This part holds the turning neck of a robot's head, and the motor that turns it, on top of a 4.76 mm plate.

Datum: plate's top, neck axis; −y is the front.
- Plate: M5 clearance holes at (±32, ±26); a 37 mm hole on the axis, a 40 mm hole at y 47 and a 16 mm hole at y −42 for the switch's cable.
- Neck: 30 mm journal in two 30 × 42 × 7 bearings, 7 apart, from z 5 to 26, kept down by a ring with three M3 screws at radius 26.5.
- Gears: centres 40 apart, above z 31.
- Motor: 37 mm body, face at z 22, shaft 7 off its centre toward the neck, 12 mm boss, M3 screws at radius 15.5.
- Two 8 mm stop pins at radius 42, 79° each side of the front; M8 × 1 switch between them.

The drive gives 5 N m at most; the head weighs about 2 kg. 120 a year.

Gear mesh depends on one distance: 40 mm from the bearing seat to the motor's boss. I mill both in one set-up from solid 6061-T6, so no joint or second clamping can shift them.

The body is a disc 104 mm across and 26 mm high, just high enough for both bearings, the gap between them and the 5 mm lip below. A lobe at the back surrounds the motor. Its pocket is 39 mm wide and comes up from below, leaving a 4 mm floor for the screws. Between pocket and bearing bore, 6.5 mm of metal remains.

At the end of travel the drive can push the neck against a pin with 5 / 0.042 = 119 N, and a hit at speed peaks above that. So the pins are pressed 14 mm deep. The neck meets them 23 mm above the top, where 119 N loads the hole's wall with 119 / (8 × 14) + 6 × 119 × 30 / (8 × 14²) = 15 N/mm². 6061-T6 yields at about 275, so even a peak of 18 times the push would not widen the hole. The switch has a tapped hole through the front.

Plate screws come up into blind M5 threads, and the top stays free for the gears.

The model, in CadQuery:

```python
"""Neck support."""

import math
import cadquery as cq

PLATE = 4.76
EDGE = 0.5
SEAT = 0.01  # interference of a bearing's ring (k5 shaft, M7 bore) and of an m6 dowel
PITCH = {2.5: 0.45, 3: 0.5, 4: 0.7, 5: 0.8, 6: 1, 8: 1.25}
CLEAR = {2.5: 2.9, 3: 3.4, 4: 4.5, 5: 5.5, 6: 6.6, 8: 9}
DECK_TOP = 253
UPRIGHT_L = 891
FRAME_TOP = DECK_TOP + UPRIGHT_L
NECK_Z = FRAME_TOP + PLATE
HOME_D = 8
MODULE = 1
GEAR_TEETH = 60
PINION_TEETH = 20
PINION_Y = MODULE * (GEAR_TEETH + PINION_TEETH) / 2
SUPPORT_D, SUPPORT_H, SUPPORT_SCREWS = 104, 26, [(x, y) for x in (-32, 32) for y in (-26, 26)]
PAN_BORE = [(37, 5), (42 - SEAT, 21)]
PAN_MOTOR_D, PAN_MOTOR_Y, PAN_MOTOR_Z, PAN_MOTOR_BOSS = 37, PINION_Y + 7, NECK_Z + SUPPORT_H - 4, 12
PAN_MOTOR_SCREWS = [(15.5 * math.cos(math.radians(a)), PAN_MOTOR_Y + 15.5 * math.sin(math.radians(a))) for a in (0, 60, 120, 180)]
RETAINER_SCREWS = [(26.5 * math.cos(math.radians(a)), 26.5 * math.sin(math.radians(a))) for a in (30, 150, 270)]
LIMIT_R = 42
LIMIT_W = 12
PAN = 60
OVERRUN = 5
PIN_D = 8
PIN_IN = 14
PIN_ANGLE = PAN + OVERRUN + math.degrees(math.asin((LIMIT_W + PIN_D) / 2 / LIMIT_R))
PIN_AT = [(s * LIMIT_R * math.sin(math.radians(PIN_ANGLE)), -LIMIT_R * math.cos(math.radians(PIN_ANGLE))) for s in (1, -1)]


def turned(points):
    """A solid turned about Z from points (radius, z)."""
    return cq.Workplane("XZ").polyline(points).close().revolve(360, (0, 0), (0, 1))


def room(bore):
    """The room in a bore of two steps, with a lead-in on every edge that stands out."""
    (d1, l1), (d2, l2) = bore
    r1, r2, top = d1 / 2, d2 / 2, l1 + l2
    return turned([
        (0, 0), (r1 + EDGE, 0), (r1, EDGE), (r1, l1 - EDGE), (r1 + EDGE, l1),
        (r2, l1), (r2, top - EDGE), (r2 + EDGE, top), (0, top),
    ])


def drilled(d, depth, thread=0, thread_depth=0):
    """A blind hole down from z = 0, with the drill's point."""
    mouth = [(thread / 2, 0), (thread / 2, -thread_depth), (d / 2, -thread_depth)] if thread else [(d / 2, 0)]
    return turned([(0, 0), *mouth, (d / 2, -depth), (0, -depth - 0.3 * d)])


def tapped(d, depth):
    return drilled(d - PITCH[d], depth + 3 * PITCH[d], d, depth)


motor_block = (
    cq.Workplane("XY")
    .center(0, PAN_MOTOR_Y)
    .rect(PAN_MOTOR_D + 12, PAN_MOTOR_D + 12)
    .extrude(SUPPORT_H)
    .edges("|Z")
    .fillet(10)
)
support = (
    cq.Workplane("XY")
    .circle(SUPPORT_D / 2)
    .extrude(SUPPORT_H)
    .union(motor_block)
    .edges("|Z")
    .filter(lambda e: 1 < e.Center().y < PAN_MOTOR_Y)
    .fillet(12)
)

support = support.cut(room(PAN_BORE))
support = support.cut(
    cq.Workplane("XY").center(0, PAN_MOTOR_Y).circle(PAN_MOTOR_D / 2 + 1).extrude(PAN_MOTOR_Z - NECK_Z)
)
for d, points in ((PAN_MOTOR_BOSS + 0.1, [(0, PINION_Y)]), (CLEAR[3], PAN_MOTOR_SCREWS), (HOME_D, [(0, -LIMIT_R)])):
    support = support.cut(cq.Workplane("XY").pushPoints(points).circle(d / 2).extrude(SUPPORT_H))

for x, y in RETAINER_SCREWS:
    support = support.cut(tapped(3, 8).translate((x, y, SUPPORT_H)))
for x, y in PIN_AT:
    support = support.cut(cq.Workplane("XY", origin=(x, y, SUPPORT_H)).circle(PIN_D / 2).extrude(-PIN_IN))
    support = support.cut(drilled(PIN_D - 0.2, PIN_IN + 1.5).translate((x, y, SUPPORT_H)))
for x, y in SUPPORT_SCREWS:
    support = support.cut(tapped(5, 10).rotate((0, 0, 0), (1, 0, 0), 180).translate((x, y, 0)))

result = support
```
